- Deck of a small spraying robot. It keeps spray off the electrics and lifts away with all that stands on it.
- Datum: robot's middle; x forward. Positions in mm.
- Rests on cross beams at x -145 and 175; four M4 screws there at y ±137.9, heads flush.
- Tank: 19 kg of liquid, spread over x -154 to 184; shocks to four times that. Its M4 bar screws: x -85 and 115, y ±80. M6 strap bolts: x -108 and 138, y ±138.5.
- Pump shelf, x -275 to -197: M4 at x -265 and -205, y ±76. Pump screw tips need room at x -268 and -204, y -3 and 53.
- Control box, x 200 to 294, y ±117: M4 at x 265, y ±102; posts screwed from below at x 207 and 287, y ±110; 24 mm plug flange at x 228, y -12.
- No access for loose nuts.
- 50 a year.

The tank decides the strength. Four times 19 kg is about 750 N, spread over a 320 mm span between beams: 750 x 0.32 / 8 = 30 N m. A plate 295 mm wide and 3 mm thick sees 68 MPa, which 5052 sheet carries easily.

The screws ask for the same thickness. An M4 countersink is 2.2 mm deep, so it would cut right through 2 mm sheet. Four are sunk from above and four from below, under the box's posts.

Everything else bolts into nuts pressed in from underneath: ten M4 and four M6. Nobody has to reach inside, and the deck comes off as one unit with its load.

The open holes all lie under something. The 26 mm one is covered by the control box, and the four for the pump's screw tips by its shelf. No opening faces the sky.

At 577 x 295 mm it is a flat laser-cut sheet. The countersinks are drilled, and the edges broken before painting.

CAD program (build123d, mm):

```python
"""Top plate."""

from functools import cache
from build123d import *

SIDES = (-1, 1)  # right, left; a y below is that of the left side
FRAME_Y = 148.5
TANK_X, UPRIGHT_PITCH = 15, 320
UPRIGHT_XS = (TANK_X - UPRIGHT_PITCH / 2, TANK_X + UPRIGHT_PITCH / 2)
BEAM = 20
RIVET_NUT_HEAD = (7.9, 0.6)
UPRIGHT_Y = FRAME_Y - RIVET_NUT_HEAD[1] - BEAM / 2
DECK_T = 3
DECK_X, DECK_W, DECK_SCREW_Y = (-282, 295), 295, UPRIGHT_Y
END_SCREW_X = 265
REAR_SCREW_Y = 76
FRONT_SCREW_Y = 102
LOOM_FLANGE = (24, 2)
BOX_SOCKET = (228, -12)
BOX_X = 247
LID_SCREWS = (80, 220)
CRADLE_X = 100
CRADLE_SCREWS = 160
STRAP_PITCH = 246
STRAP_BOLT_Y = 138.5
PUMP_X = -236
PUMP_FEET = (64, 56)
PUMP_FEET_Y = 25
SHELF_SCREW_X = -205
CLEAR = {3: 3.4, 4: 4.5, 5: 5.5, 6: 6.6, 8: 9}
CLINCH = {4: (5.4, 7.9, 2), 5: (6.4, 8.7, 2), 6: (8.7, 11, 4)}  # hole, body, height


def facing(at, way, across=None):
    """A place whose z points along way."""
    return Location(Plane(origin=at, x_dir=across or ((0, 1, 0) if abs(Vector(way).X) > 0.9 else (1, 0, 0)), z_dir=way))


def holes(points, d):
    """Round holes in the sketch that is being drawn."""
    with Locations(*points):
        Circle(d / 2, mode=Mode.SUBTRACT)


def countersink(places, m, deep):
    """For ISO 10642 heads."""
    with Locations(*places):
        CounterSinkHole(CLEAR[m] / 2, 1.12 * m, deep, counter_sink_angle=90)


def grid(pitches, x=0, y=0):
    return [(x + a * pitches[0] / 2, y + b * pitches[1] / 2) for b in SIDES for a in SIDES]


STRAP_XS = [TANK_X + s * STRAP_PITCH / 2 for s in SIDES]
STRAP_BOLT_AT = [(x, s * STRAP_BOLT_Y) for x in STRAP_XS for s in SIDES]
CRADLE_SCREW_AT = grid((2 * CRADLE_X, CRADLE_SCREWS), TANK_X)
DECK_SCREW_AT = [(x, s * DECK_SCREW_Y) for s in SIDES for x in UPRIGHT_XS]
BOX_POST_AT = grid(LID_SCREWS, BOX_X)
BOX_SCREW_AT = [(END_SCREW_X, s * FRONT_SCREW_Y) for s in SIDES]  # beside the boards
SHELF_SCREW_AT = [(x, s * REAR_SCREW_Y) for x in (-END_SCREW_X, SHELF_SCREW_X) for s in SIDES]
DECK_NUT_AT = SHELF_SCREW_AT + BOX_SCREW_AT + CRADLE_SCREW_AT


@cache
def make_top_plate():
    """Has no opening to the sky. With four screws out and its plugs and hoses off, it lifts away with tank, pump and control box."""
    with BuildPart() as deck:
        with BuildSketch():
            with Locations((sum(DECK_X) / 2, 0)):
                RectangleRounded(DECK_X[1] - DECK_X[0], DECK_W, 1)
            holes(DECK_NUT_AT, CLINCH[4][0])
            holes(STRAP_BOLT_AT, CLINCH[6][0])
            holes(grid(PUMP_FEET, PUMP_X, PUMP_FEET_Y), CLEAR[4])  # room for the tips of the pump's screws
            holes([BOX_SOCKET], LOOM_FLANGE[0] + 2)
        extrude(amount=DECK_T)
        countersink([(*p, DECK_T) for p in DECK_SCREW_AT], 4, DECK_T)
        countersink([facing((*p, 0), (0, 0, -1)) for p in BOX_POST_AT], 4, DECK_T)
    return deck.part


result = make_top_plate()
```
